This plate closes a robot's wheeled base and carries the tower above it. Datum: base centre, plate underside; y to the rear (mm).

From below:
- Columns (±131, ±172), guide rods (±124, -30 and 70), buffers (±129, 0): M6.
- Servo driver, centre (-126, 120): M4, 104 × 50.

From above:
- Tower beams: M5 at x ±40 and ±152, y -97.5 and 25.5.
- Side stays: M4 at (±164, 0), (±180, 0).
- Scanner at (0, 178): M3 from below, 45 square. Its socket, 12 wide, hangs 8 below its base; the scanner must slide out rearward under the tower.

Also:
- Cable bundles at (±84, -36), in 30 mm grommets.
- Breaker, cut-out 22.2 × 30.2, facing the rear at (88, 225), 25 below.
- Load: 450 N from the tower; four springs round the rods, 75 N each upward.
- Room: x ±200, y -205 to 228, its corners rounded to a radius of 70; wheels rise to 33 below.
- Indoors; 2,400 a year.

Many parts of the base meet this plate, so hole positions matter most, and one laser-cut blank sets them all. It is 3 mm S235, powder-coated. Beams, stays and driver screw into self-clinching nuts; columns, rods and buffers get clearance holes, which let the rods line up.

A flat sheet would flex between the columns as the springs push and the tower rocks. Each long side is therefore folded down 28 mm over a length of 280 mm. The flange ends 25 mm below the underside, so the wheels stay 8 mm clear at full travel.

A third flange at the rear, 44 mm wide and 50 mm high, holds the breaker upright, so no bracket is needed. All three fold the same way.

For the scanner's socket a round hole would do, but the scanner could then only be lifted out, into the tower. A 24 mm slot open to the rear edge lets it slide out.

The part in build123d (millimetres):

```python
"""Top plate. Closes the base: it is pressed down on the springs until its screws bite. A flange at its rear holds the main switch, and the servo driver
hangs under it, clear of the battery's way out. The lidar's socket hangs in an open slot: with the rear shell off and four screws undone from
below, the lidar slides out under the standing tower. Here z counts from the floor: the plate's underside lies at z = 189."""

import math
from build123d import *

SIDES = (1, -1)  # right, left
UP = (0, 0, 1)
DOWN = (0, 0, -1)
REAR = (0, 1, 0)
FAR = 400  # beyond the outline on every side
WALL = 3  # of all mouldings
WAIST_FRONT = -120
WAIST_REAR = 48
STEEL_T, BEND_R, RELIEF = 3, 3, 4
CASTER_X = 131
CASTER_Y = 172
PLATE_Z, PLATE_X, PLATE_Y, PLATE_FLANGE = 189, 196, (-198, 222), (280, 28)
PLATE_TOP = PLATE_Z + STEEL_T
SWITCH_PANEL = (88, 225, 164)
SWITCH_FLANGE = (44, 50)
SWITCH_CUT_OUT = (22.2, 30.2)
BEAM_FOOT_X = (-152, -40, 40, 152)
BEAM_Y, BEAM_SCREW_IN = (WAIST_FRONT + WALL + 1.5, WAIST_REAR - WALL - 1.5), 18  # outer faces of the webs; screws in from there
STAY_SCREWS = ((180, 0), (164, 0))
CABLE_HOLE, PLATE_CABLE_HOLES = 30, [(s * 84, -36) for s in SIDES]
DRIVER_AT = (-126, 120)
DRIVER_HOLES = (104, 50)
LIDAR_Y = 178
LIDAR_HOLES = 45
LIDAR_SLOT = 24
AXLE_Y = 20  # both pairs of trailing casters then carry alike
ROD_X = 124
ROD_PITCH = 100
BUMP_STOP_AT = (129, 0)
ALU_T = 3
CLEAR = {3: 3.4, 4: 4.5, 5: 5.5, 6: 6.6, 10: 10.5}
NUT_HOLE = {4: 5.4, 5: 6.4}


def on_back(x, y, z):
    """A place that faces the rear: z toward +y, y up."""
    return Plane((x, y, z), x_dir=(-1, 0, 0), z_dir=REAR).location


def grid(size, centre=(0, 0)):
    return [(centre[0] + i * size[0] / 2, centre[1] + j * size[1] / 2) for j in SIDES for i in SIDES]


def at_z(points, z):
    return [(x, y, z) for x, y in points]


def peg(point, way, d, length, taper=0):
    """A pin, boss or hole from point along way; with a taper it widens along way."""
    plane = Plane(point, z_dir=way)
    if taper:
        return Solid.make_cone(d / 2, d / 2 + length * math.tan(math.radians(taper)), length, plane)
    return Solid.make_cylinder(d / 2, length, plane)


def drill(points, way, d, depth=20):
    """Holes through a sheet, centred on its face."""
    add([peg(Vector(p) - Vector(way) * depth / 2, way, d, depth) for p in points], mode=Mode.SUBTRACT)


def flange(corner, out, up, width, height, t=ALU_T, r=BEND_R):
    """Folds a flange on the sheet being built. corner: the middle of its sharp outer edge; height: over all."""
    plane = Plane(corner, x_dir=out, z_dir=Vector(out).cross(Vector(up)))
    with BuildSketch(plane) as notch:
        Polygon((-r - t, -1), (FAR / 8, -1), (FAR / 8, t + 1), (-r - t, t + 1), align=None)
    with BuildSketch(plane) as relief:
        Polygon((-r - 1.5 * t, -1), (FAR / 8, -1), (FAR / 8, t + 1), (-r - 1.5 * t, t + 1), align=None)
    with BuildSketch(plane) as section:
        with BuildLine():
            Polyline((0, r + t), (0, height), (-t, height), (-t, r + t))
            RadiusArc((-t, r + t), (-r - t, t), r)
            Line((-r - t, t), (-r - t, 0))
            RadiusArc((-r - t, 0), (0, r + t), -r - t)
        make_face()
    extrude(notch.sketch, amount=width / 2, both=True, mode=Mode.SUBTRACT)
    for s in SIDES:
        extrude(relief.sketch.moved(Location(plane.z_dir * s * width / 2)), amount=RELIEF, dir=plane.z_dir * s, mode=Mode.SUBTRACT)
    extrude(section.sketch, amount=width / 2, both=True)


CASTERS = grid((2 * CASTER_X, 2 * CASTER_Y))  # a column stands on each
RODS = [(s * ROD_X, AXLE_Y + e * ROD_PITCH / 2) for s in SIDES for e in SIDES]
BUMP_STOPS = [(s * BUMP_STOP_AT[0], BUMP_STOP_AT[1]) for s in SIDES]
DRIVER_SCREWS = grid(DRIVER_HOLES, DRIVER_AT)
LIDAR_SCREWS = grid((LIDAR_HOLES, LIDAR_HOLES), (0, LIDAR_Y))
BEAM_LINES = (BEAM_Y[0] + BEAM_SCREW_IN, BEAM_Y[1] - BEAM_SCREW_IN)
BEAM_FEET = [(x, y) for y in BEAM_LINES for x in BEAM_FOOT_X]
STAY_FEET = [(s * x, y) for s in SIDES for x, y in STAY_SCREWS]

with BuildPart() as plate:
    with BuildSketch(Plane.XY.offset(PLATE_Z)):
        with Locations((0, sum(PLATE_Y) / 2)):
            RectangleRounded(2 * (PLATE_X - STEEL_T - BEND_R), PLATE_Y[1] - PLATE_Y[0], 50)
        with Locations((0, PLATE_Y[1])):
            SlotCenterToCenter(2 * (PLATE_Y[1] - LIDAR_Y), LIDAR_SLOT, rotation=90, mode=Mode.SUBTRACT)
    extrude(amount=STEEL_T)
    for s in SIDES:
        flange((s * PLATE_X, 0, PLATE_TOP), (s, 0, 0), DOWN, *PLATE_FLANGE)
    flange((*SWITCH_PANEL[:2], PLATE_TOP), REAR, DOWN, *SWITCH_FLANGE)
    with Locations(on_back(*SWITCH_PANEL)):
        Box(*SWITCH_CUT_OUT, 3 * STEEL_T, mode=Mode.SUBTRACT)
    drill(at_z(CASTERS + RODS + BUMP_STOPS, PLATE_Z), UP, CLEAR[6])
    drill(at_z(BEAM_FEET, PLATE_Z), UP, NUT_HOLE[5])
    drill(at_z(STAY_FEET + DRIVER_SCREWS, PLATE_Z), UP, NUT_HOLE[4])
    drill(at_z(LIDAR_SCREWS, PLATE_Z), UP, CLEAR[3])
    drill(at_z(PLATE_CABLE_HOLES, PLATE_Z), UP, CABLE_HOLE)

result = plate.part
```
